Datum: turning axis and underside of a robot's rotating head; angles from +x.

- Job: close the head's gear case from below, and carry an idler axle, a pinion bearing and the stop dog.
- Gear case: the hull of circles R152 at the axis, R152 at 280 mm and R64 at 470, both on the 110° line.
- Axle: Ø40 spigot, 20 long, at 280. Bearing: Ø80, 14 of it below the datum, at 470.
- Reducer below: Ø420 spigot. M16 screws pass from head to reducer on Ø505, every 15° except at 15° and 75° to 150°.
- Head: M10 threads at 385, 460 and 530 along the 110° line, ±135, ±102 and ±62 beside it; Ø16 dowels on Ø590 at 40° and 280°.
- Dog, on Ø604 about 180°: M16 at ±7, 21, 34, 48°; Ø25 dowels at 0, ±14, ±27.5°. A crash puts 600 kN on the dog's flank, leaning 28.5° outward and passing 133 from the dowels' middle: 290 kN on an outer dowel.
- The fixed base reaches up to 37 below the datum.
- Grease inside. 120 a year.

The crash load settles the steel. A 25 mm plate takes the dowels 24 deep. Less 0.8 of lead-in on both hole and dowel, an outer one presses on the plate with 290,000 / (25 × 22.4) = 518 MPa. S355 yields at about 345, so a crash would crush the holes. The plate is therefore of S690QL, which yields at 690 in plate up to 50 mm thick. It costs more than S355, and is slower to drill, ream and tap. A thickness of 25 mm also leaves 12 mm over the fixed base.

The blank is plasma-cut from thicker plate and milled on both faces, since both are sealing joints. The outline is R330 round the axis, drawn out to R112 round the pinion. That leaves 15.5 mm of rim outside the dog's dowels.

The axle's seat is 22 deep and the bearing's 14, with a Ø60 relief 2 deeper under its inner ring. Both are blind, so grease can't leak past them. The Ø420 bore goes right through and centres on the reducer.

The six M10 heads are sunk 11, because they sweep over the base. The dog's threads go through the full thickness. Two M10 plugs drain the case. The dog's dowel holes are reamed through both pieces together, which then stay a pair.

The model, in FreeCAD:

```python
"""Floor plate. Closes the J1 gear case under the head, and carries the idler's axle and the pinion's bearing. The liquid gasket on both faces isn't drawn"""

import math
import FreeCAD as App
import Part
from FreeCAD import Vector

LEAD = 0.8
CLEARANCE = {3: 3.4, 4: 4.5, 5: 5.5, 6: 6.6, 8: 9, 10: 11, 12: 13.5, 16: 17.5, 20: 22, 24: 28}
HEAD_D = {3: 5.5, 4: 7, 5: 8.5, 6: 10, 8: 13, 10: 16, 12: 18, 16: 24, 20: 30, 24: 36}  # ISO 4762
BOND = 0.04
FLOOR_Z, HEAD_Z = 325, 350  # floor plate, head's underside
FLOOR_T = HEAD_Z - FLOOR_Z
J1_MODULE, J1_PINION_TEETH, J1_WHEEL_TEETH = 5, 20, 56
J1_BEARING = 110
IDLER_R = J1_MODULE * J1_WHEEL_TEETH
J1_MOTOR_R = IDLER_R + J1_MODULE * (J1_WHEEL_TEETH + J1_PINION_TEETH) / 2


def polar(r, angle, z=0):
    return Vector(r * math.cos(math.radians(angle)), r * math.sin(math.radians(angle)), z)


def even(count, start=0):
    return [start + k * 360 / count for k in range(count)]


def circle(pcd, angles):
    return [polar(pcd / 2, a, FLOOR_Z) for a in angles]


def along_bearing(x, y):
    """A point on the underside, with x towards the J1 motor."""
    return App.Rotation(Vector(0, 0, 1), J1_BEARING).multVec(Vector(x, y, FLOOR_Z))


def outline(r, motor_r):
    """A closed wire round the J1 axis and the motor's axis, on the underside."""
    centre, motor = Vector(0, 0, FLOOR_Z), polar(J1_MOTOR_R, J1_BEARING, FLOOR_Z)
    turn = math.degrees(math.acos((r - motor_r) / J1_MOTOR_R))
    a = [centre + polar(r, J1_BEARING + t) for t in (turn, 180, -turn)]
    b = [motor + polar(motor_r, J1_BEARING + t) for t in (-turn, 0, turn)]
    return Part.Wire([
        Part.Arc(*a).toShape(),
        Part.LineSegment(a[2], b[0]).toShape(),
        Part.Arc(*b).toShape(),
        Part.LineSegment(b[2], a[0]).toShape(),
    ])


def drilled(at, d):
    """A hole through the plate; at: on the underside."""
    return Part.makeCylinder(d / 2, FLOOR_T + 2, at - Vector(0, 0, 1))


def bored(at, d, depth, way=1):
    """A seat with a lead-in; at: the mouth; way: 1 if it opens upwards, -1 if downwards."""
    r, out = d / 2, Vector(0, 0, way)
    return [
        Part.makeCylinder(r, depth + 1, at + out, -out),
        Part.makeCone(r + LEAD + 1, r - 1, LEAD + 2, at + out, -out),
    ]


HEAD_BOLTS = circle(505, [a for a in even(24) if abs(a - J1_BEARING) > 45 and a != 15])
FLOOR_SUNK = 11  # these heads pass over the base's stop
FLOOR_BOLTS = [along_bearing(x, y * way) for x, y in ((385, 135), (460, 102), (530, 62)) for way in (-1, 1)]
FLOOR_DOWELS = circle(590, (40, 280))
DOG_PCD, DOG_DOWEL = 604, 25
DOG_BOLTS = circle(DOG_PCD, [180 + way * a for a in (7, 21, 34, 48) for way in (-1, 1)])
DOG_DOWELS = circle(DOG_PCD, [180 + a for a in (-27.5, -14, 0, 14, 27.5)])  # reamed through both once the screws are tight; here each in its jig
# Of steel S690QL: in a crash an outer dowel of the dog presses on its hole with 518 MPa, and S355 yields at 345
FLOOR_BORE = 420
FLOOR_GREASE = [along_bearing(350, way * 90) for way in (-1, 1)]  # they drain the gear case

FLOOR_WORK = [drilled(at, 10) for at in FLOOR_GREASE]
FLOOR_WORK += bored(Vector(0, 0, FLOOR_Z), FLOOR_BORE, FLOOR_T + 0.5, way=-1)
FLOOR_WORK += bored(polar(IDLER_R, J1_BEARING, HEAD_Z), 40, 22)
FLOOR_WORK += bored(polar(J1_MOTOR_R, J1_BEARING, HEAD_Z), 80 + BOND, 14)
FLOOR_WORK += bored(polar(J1_MOTOR_R, J1_BEARING, HEAD_Z - 14), 60, 2)
FLOOR_WORK += [drilled(at, 17.5) for at in HEAD_BOLTS]
for at in FLOOR_BOLTS:
    FLOOR_WORK.append(drilled(at, CLEARANCE[10]))
    FLOOR_WORK.append(Part.makeCylinder((HEAD_D[10] + 2) / 2, FLOOR_SUNK + 1, at - Vector(0, 0, 1)))
FLOOR_WORK += [drilled(at, 16) for at in DOG_BOLTS]
FLOOR_WORK += [drilled(at, 16) for at in FLOOR_DOWELS]
for at in DOG_DOWELS:
    FLOOR_WORK += bored(at, DOG_DOWEL, FLOOR_T + 4, way=-1)

plate = Part.Face(outline(330, 112)).extrude(Vector(0, 0, FLOOR_T))

result = plate.cut(FLOOR_WORK).removeSplitter()
Part.show(result)
```
